- Job: hold a steel gear at its height on a fixed pin in a small gearbox. There are two such places in each gearbox, so 120,000 are needed a year.
- Pin: 3 mm, hardened, standing still.
- Datum: the zinc boss face around the pin, 5.6 across. Its pin hole has a lead-in that opens to 3.6.
- The gear's end face runs 5.0 above that boss and needs 0.25 of free play there.
- Another gear's teeth pass 3.85 from the pin's axis at the nearer of the two places.
- The gear turns at up to 350 rpm and only rubs lightly on the end. Grease is present.

A plain ring does this. The gap is 5.0 and the gear needs 0.25 of play, so the ring is 4.75 long.

The bore is 3.2, loose on the 3 mm pin, so it drops on by hand and may turn with the gear. The outside is 5. That bears on the boss well beyond the 3.6 lead-in and leaves 1.35 to the passing teeth.

I drill it 3.2 and part it off 5 mm brass C360 rod on a lathe. Tube of 5 x 3.2 is not a stock size, but the rod gives the outside and the drill the bore, so the length is the only size to hold, and brass rubs quietly against a steel gear with a little grease. Both ends are the same, so it can't go in the wrong way round, and one part serves both places.

CAD program (CadQuery, mm):

```python
"""Spacer. Sets a cluster's height on its pin"""

import cadquery as cq

COVER_BOSS_DEPTH = 7.5
SHIM_T = 0.5
FLOAT = 0.25  # each way, of the gears on their pins between faces left as cast
SPACER_D, SPACER_BORE = 5, 3.2
CLUSTER_GEAR_W = 3.5
GEAR_PASSING = 0.75  # between the faces of the two cluster gears, which overlap
GEAR_B_DEPTH = COVER_BOSS_DEPTH + SHIM_T + FLOAT
GEAR_C_DEPTH = GEAR_B_DEPTH + CLUSTER_GEAR_W + GEAR_PASSING
SPACER_L = GEAR_C_DEPTH - FLOAT - COVER_BOSS_DEPTH

result = (
    cq.Workplane("XY")
    .circle(SPACER_D / 2)
    .circle(SPACER_BORE / 2)
    .extrude(SPACER_L)
)
```
